- Fills the space between a drone's belly plate and its landing-gear tube, and passes landing loads up.
- The belly's underside is 29.7 mm above the axis of the tube, which is 44.45 mm in diameter and level. A strap clamps the tube upward from below; its mouth is 44.5 mm wide across the tube.
- Load: up to 12 kN upward, when one skid touches first. Sideways landings also try to slide the tube endwise.
- The belly plate is 2.28 mm thick with a 5.2 mm hole over the centre. The tube's top wall has a 5.5 mm hole beneath it.
- No play may develop in service. 600 a year.

Rubber here would let the clamp slacken, so the pad is solid 6061. Flat on top and hollowed to the tube's radius below, it is 7.5 mm thick at the crown and 36 mm wide, which fits inside the strap's mouth. Cut 26 mm long, it spreads 12 kN over 936 mm² of belly, or 13 MPa.

Friction alone shouldn't stop the tube from sliding endwise. A 5 mm dowel, 14 mm long, is pressed into a 4.98 mm reamed hole through the crown. It stands 2 mm up into the belly plate and reaches down through the tube's wall, so the tube can slip by 0.7 mm at most from stop to stop, the play in the two holes (0.2 and 0.5 mm). The section is the same all along, so it is extruded, sawn to length and reamed in a jig, with no milling of the curved seat.

The model, in CadQuery:

```python
"""Saddle pad. The seat of the landing gear's tube (the hoop), under the belly plate. Its dowel stands in belly and tube, and keeps the gear from sliding sideways."""

import cadquery as cq

SHEET = 2.28
BELLY_TOP = 866
BELLY_UNDER = BELLY_TOP - SHEET
GEAR_D = 44.45
HOOP_Z = 834
SADDLE_W = 26
PAD_TOP = BELLY_UNDER - HOOP_Z
PAD_HALF = 18
HOOP_DOWEL = (5, 14)
PRESS = -0.02

tube = cq.Workplane("YZ").circle(GEAR_D / 2 + 0.02).extrude(SADDLE_W, both=True)

pad = (
    cq.Workplane("XY", origin=(0, 0, 15))
    .box(SADDLE_W, 2 * PAD_HALF, PAD_TOP - 15, centered=(True, True, False))
    .cut(tube)
    .faces(">Z")
    .workplane(origin=(0, 0, PAD_TOP))
    .hole(HOOP_DOWEL[0] + PRESS)
)

result = pad
```
